Design the pinion that drives a 158 kg robot carriage along a fixed rack at 4 m/s with 4 kN peak, reversing every few seconds for three shifts; 120 are needed a year. The gearbox gives 120 N m at peak and 1,500 rpm at most, through a 25 mm shaft with an 8 mm key that ends 26 mm below its shoulder and has an M8 thread for an end screw with a washer of 32 x 3 mm. Measured down from that shoulder, the hardened module 2 rack with straight teeth lies from 11 to 35 mm, and its seat passes under the pinion at 35 mm; the pinion must go in from above through a 70 mm hole and runs in grease.

For 4 kN from 120 N m the pitch radius may be 30 mm at most; for 4 m/s at 1,500 rpm it must be at least 25.5 mm. I take 30 teeth, exactly 30 mm, which keeps the motor slowest. At 64 mm over the teeth it passes the 70 mm hole.

The teeth are 22 mm wide, start level with the rack's top and end 2 mm above the seat. Bending at the root is about 4,000 / (22 x 2 x 0.36) = 250 MPa, reversing, so the blank is turned and hobbed from 16MnCr5 and case hardened.

A 44 mm hub reaches up to the shoulder. The bore is ground to slide on by hand and is bonded, because reversing torque would beat out a key alone. It runs 0.5 mm past the shaft's end, so that the washer clamps the pinion. The washer sits in a recess 34 mm wide and 6.5 mm deep, and a low button head clears the seat.

The part in CadQuery (millimetres):

```python
"""Z pinion, as it hangs on the shaft: z points up from the gearbox's flange, and the shaft's shoulder is at z = -62."""

import math
import cadquery as cq

LEAD_IN = 0.5
Z_MODULE = 2
Z_TEETH = 30
GEARBOXES = {"large": (105, 120, 8, 90, 28, 25, 80, 8, 100, 56, 114, 99, 139), "small": (90, 100, 6, 70, 25, 20, 57, 6, 86, 50, 96, 80, 105)}
GEARBOXES["long"] = (*GEARBOXES["large"][:6], 88, *GEARBOXES["large"][7:])
NOSES = {"long": (66, 60)}  # the rack drive's gearbox carries its front bearing in a nose that reaches down to the pinion


def shaft_shoulder(kind):
    return -2 - (NOSES[kind][1] if kind in NOSES else GEARBOXES[kind][4])


Z_PINION_R = Z_MODULE * Z_TEETH / 2
Z_PINION_HUB, Z_PINION_FACE, Z_PINION_END, WASHER_SEAT = 44, 22, -95, 34


def key_top(shaft, width):
    return shaft / 2 + 0.38 * width


def gear(module, teeth, backlash):
    """Involute teeth, 20 degrees, one of them on +x."""
    pitch, base = module * teeth / 2, module * teeth / 2 * math.cos(math.radians(20))
    tip, root = pitch + module, pitch - 1.25 * module
    unwound = lambda r: math.tan(math.acos(min(1, base / r))) - math.acos(min(1, base / r))
    half = lambda r: (math.pi * module - 2 * backlash) / (4 * pitch) + unwound(pitch) - unwound(r)
    polar = lambda r, a: (r * math.cos(a), r * math.sin(a))
    step = 2 * math.pi / teeth
    profile = cq.Workplane("XY").moveTo(*polar(root, -half(root)))
    for k in range(teeth):
        a = k * step
        if k:
            profile = profile.lineTo(*polar(root, a - half(root)))
        profile = (
            profile.threePointArc(polar(pitch, a - half(pitch)), polar(tip, a - half(tip)))
            .lineTo(*polar(tip, a + half(tip)))
            .threePointArc(polar(pitch, a + half(pitch)), polar(root, a + half(root)))
        )
    return profile.close()


def z_pinion_blank():
    shaft, end = GEARBOXES["long"][5:7]
    tip, top, seat = Z_PINION_R + Z_MODULE, shaft_shoulder("long"), -end - 0.5
    return [(shaft / 2, seat), (WASHER_SEAT / 2 - 1, seat), (WASHER_SEAT / 2, seat - 1), (WASHER_SEAT / 2, Z_PINION_END), (tip - 1, Z_PINION_END), (tip, Z_PINION_END + 1),
            (tip, Z_PINION_END + Z_PINION_FACE), (Z_PINION_HUB / 2 + 1, Z_PINION_END + Z_PINION_FACE), (Z_PINION_HUB / 2, Z_PINION_END + Z_PINION_FACE + 1),
            (Z_PINION_HUB / 2, top - 1), (Z_PINION_HUB / 2 - 1, top), (shaft / 2 + LEAD_IN, top), (shaft / 2, top - LEAD_IN)]


shaft, _, key = GEARBOXES["long"][5:8]
keyway = (
    cq.Workplane("XY", origin=(0, 0, Z_PINION_END))
    .box(key_top(shaft, key) + 0.2, key, -Z_PINION_END, centered=(False, True, False))
)
pinion = (
    cq.Workplane("XZ")
    .polyline(z_pinion_blank())
    .close()
    .revolve(360, (0, 0, 0), (0, 1, 0))
    .intersect(gear(Z_MODULE, Z_TEETH, 0.12).extrude(Z_PINION_END))
    .cut(keyway)  # keyway DIN 6885
)

result = pinion
```
